Job: to close the back of an electrics base, 600 wide and 110 high, and keep its two sliding decks in. It comes off for service. Positions are from the middle of the width (right positive, seen from the front) and the underside.

- Side walls: M5 threads at ±290, 43 and 77 up.
- Fan, 60 mm, inside: centre -150/55, M4 threads at ±25 both ways; air must pass, fingers must not.
- Mains inlet from outside: centre 200/65, body 27 x 31, M3 screws at ±18 across.
- Earth stud M4 at 165/30; its toothed washer, on the inside, bites through the panel's coating.
- Round GX12 connector at 248/40.
- 230 V inside, so the panel must be earthed.
- 200 a year.

A plate with holes and no load beyond a plug being pulled: 1.52 mm DC01, laser cut, 600 x 110 mm. Steel sheet takes pressed-in nuts, but for the inlet's M3 screws they would sit too near its cut-out: 18 - 13.75 = 4.25 mm from the hole's centre to the edge, where an M3 nut needs about 4.8. The edge would bulge and the nut hold poorly. So these two holes are plain, 3.4 mm, for M3 x 8 screws from outside with toothed washers and loose nuts behind.

The fan's grille is cut straight into the panel, which saves a bought guard. Seven slots, 4 mm high and 7 apart, follow a 54 mm circle and leave 3 mm ribs. A finger stays out, and about 1,250 mm² stays open for air.

The inlet's cut-out is 27.5 x 31.5 mm, and the earth stud's hole is 4.5 mm. Hands meet these edges whenever the panel comes off, so the long ones are broken by 0.3 mm before coating.

The part in FreeCAD (millimetres):

```python
"""Rear panel."""

import math
import FreeCAD as App
import Part
from FreeCAD import Vector

BACK = Vector(0, 1, 0)


def grid(xs, ys, zs):
    return [(x, y, z) for x in xs for y in ys for z in zs]


def pair(half, middle=0):
    return (middle - half, middle + half)


def row(count, pitch, middle=0):
    return [middle + (k - (count - 1) / 2) * pitch for k in range(count)]


CLEAR = {3: 3.4, 4: 4.5, 5: 5.5, 6: 6.6, 8: 9, 12: 13}
SHEET = 1.52
EDGE_BREAK = 0.3  # cut edges that a hand meets
BASE_W = 600
BASE_H = 110
SIDE_T = 20
SIDE_PORT_H = (43, 77)
REAR_EARTH_AT = (165, 30)
PENDANT_PLUG_AT = (248, 40)
FAN_AT = (-150, 55)
FAN_HOLES = 25
INLET_AT, INLET_CUT, INLET_HOLES = (200, 65), (27.5, 31.5), 18  # IEC 60320 C14 with fuse


def drill(spots, out, d, depth):
    """Holes into the face whose normal is out."""
    return [Part.makeCylinder(d / 2, depth, Vector(*s), -out) for s in spots]


def pad(spot, size, r):
    """Rounded rectangle through the thickness of the sheet."""
    (x, z), (w, h) = spot, size
    box = Part.makeBox(w, SHEET, h, Vector(x - w / 2, 0, z - h / 2))
    return box.makeFillet(r, [e for e in box.Edges if e.BoundBox.YLength > SHEET / 2])


def slot(spot, size):
    """Level slot with round ends through the thickness of the sheet."""
    (x, z), (w, h) = spot, size
    r = h / 2
    left, right = x - w / 2 + r, x + w / 2 - r
    a, b = Vector(left, 0, z - r), Vector(right, 0, z - r)
    c, d = Vector(right, 0, z + r), Vector(left, 0, z + r)
    outline = Part.Wire([
        Part.LineSegment(a, b).toShape(),
        Part.Arc(b, Vector(right + r, 0, z), c).toShape(),
        Part.LineSegment(c, d).toShape(),
        Part.Arc(d, Vector(left - r, 0, z), a).toShape(),
    ])
    return Part.Face(outline).extrude(BACK * SHEET)


def sheet_edges(sheet, shortest=20):
    """The long edges round a flat sheet and round its cut-outs, on both of its sides."""
    return [e for e in sheet.Edges if e.Length > shortest]


def break_edges(sheet, edges):
    """Brushed by hand before coating, on pieces that are too large for the tumbler."""
    return sheet.makeChamfer(EDGE_BREAK, edges)


REAR_SCREWS = grid(pair(BASE_W / 2 - SIDE_T / 2), [SHEET], SIDE_PORT_H)
FAN_SCREWS = grid(pair(FAN_HOLES, FAN_AT[0]), [SHEET], pair(FAN_HOLES, FAN_AT[1]))
INLET_SCREWS = grid(pair(INLET_HOLES, INLET_AT[0]), [SHEET], [INLET_AT[1]])

panel = pad((0, BASE_H / 2), (BASE_W, BASE_H), 1.5)
cuts = drill(REAR_SCREWS, BACK, CLEAR[5], SHEET)
cuts += drill(FAN_SCREWS, BACK, CLEAR[4], SHEET)
cuts += drill(INLET_SCREWS, BACK, CLEAR[3], SHEET)  # for loose nuts; the cut-out is too near for pressed-in ones
for (x, z), d in ((REAR_EARTH_AT, CLEAR[4]), (PENDANT_PLUG_AT, 12.2)):
    cuts += drill([(x, SHEET, z)], BACK, d, SHEET)
cuts.append(pad(INLET_AT, INLET_CUT, 2))
for z in row(7, 7):
    cuts.append(slot((FAN_AT[0], FAN_AT[1] + z), (round(2 * math.sqrt(27**2 - z * z)), 4)))
panel = panel.cut(cuts).Solids[0]
panel = break_edges(panel, sheet_edges(panel))

result = panel
Part.show(result)
```
